The driven wheel of a 10 t cart has a replaceable press-on tyre. We need the body between tyre and shaft.

- Tyre: steel band for a 284 mm seat, 200 wide, pressed on with 0.4 mm interference.
- Shaft: 60 mm, ground to r6, with a key 18 x 11 x 125 that stands 4 mm out of it.
- Bearing inner rings face the wheel at 107 mm on either side of its middle. Plain spacers of 76 mm outside diameter fill whatever is left between body and rings, and are clamped.
- Bearing housings start at 112 mm on either side.
- Loads: 7.1 t on the tyre, 1,800 N m peak torque, 35 kN side force through the spacers.
- Speed 23 rpm; dusty, wet floors.
- 240 a year.

Turned from solid, this wheel would weigh about 95 kg. Cast in steel with a hollow on each side it weighs about 48, and 240 a year is enough for a sand pattern. Cast steel also stands the shrink fit and the pressed tyre.

A 30 mm web joins hub and rim in the middle, under the load. The rim is 20 mm thick at its edges and grows toward the web by the 3° draft. Fillets of 10 mm ease the web's corners.

The hub is 120 mm across and 160 long, so the 125 mm key lies wholly inside. At peak torque the key presses 60 kN on 107 x 4 mm, or 140 MPa, before the shrink fit takes its share. The hub's faces are turned for the spacers. The bore is ground to 60 H7 and the keyway broached with 0.4 mm over the key.

The model, in CadQuery:

```python
"""Wheel core."""

import math
import cadquery as cq

WHEEL_D = 350
WHEEL_W = 200
TREAD_T = 25
BAND_T = 8
HUB_D, HUB_L, DRIVE_D, RIM_T, WEB_T = 120, 160, 60, 20, 30
WHEEL_KEY = (18, 11, 125, 7)
KEY_PLAY = 0.4


def half_section(points):
    """The half section of a round piece, from (diameter, z) corners."""
    return cq.Workplane("XZ").polyline([(d / 2, z) for d, z in points]).close()


def both_ways(points):
    """A half section that is the same on either side of z = 0."""
    return [*points, *((d, -z) for d, z in reversed(points))]


def keyway_to(key, bore):
    return bore / 2 - key[3] + key[1] + KEY_PLAY


DRAFT = math.tan(math.radians(3))


def dish(hub_d, hub_l, rim_d, rim_w, web):
    """The cast hollow between hub and rim, from the hub's face outward."""
    return [
        (hub_d, hub_l / 2),
        (hub_d + (hub_l - web) * DRAFT, web / 2),
        (rim_d - (rim_w - web) * DRAFT, web / 2),
        (rim_d, rim_w / 2),
    ]


BAND_D = WHEEL_D - 2 * TREAD_T
CORE_D = BAND_D - 2 * BAND_T
WHEEL_DISH = dish(HUB_D, HUB_L, CORE_D - 2 * RIM_T, WHEEL_W, WEB_T)

core = (
    half_section(both_ways([(DRIVE_D, HUB_L / 2), *WHEEL_DISH, (CORE_D, WHEEL_W / 2)]))  # 60 H7
    .revolve(360, (0, 0, 0), (0, 1, 0))
)

# Round the web into hub and rim
core = (
    core.edges("%CIRCLE")
    .filter(lambda e: abs(abs(e.Center().z) - WEB_T / 2) < 0.01)
    .fillet(10)
)

# Break the ends of the bore and of the outer seat
core = (
    core.edges("%CIRCLE")
    .filter(lambda e: min(abs(e.radius() - DRIVE_D / 2), abs(e.radius() - CORE_D / 2)) < 0.01)
    .chamfer(1)
)

keyway = cq.Workplane("XY").box(
    keyway_to(WHEEL_KEY, DRIVE_D), WHEEL_KEY[0], HUB_L, centered=(False, True, True)
)

result = core.cut(keyway)
```
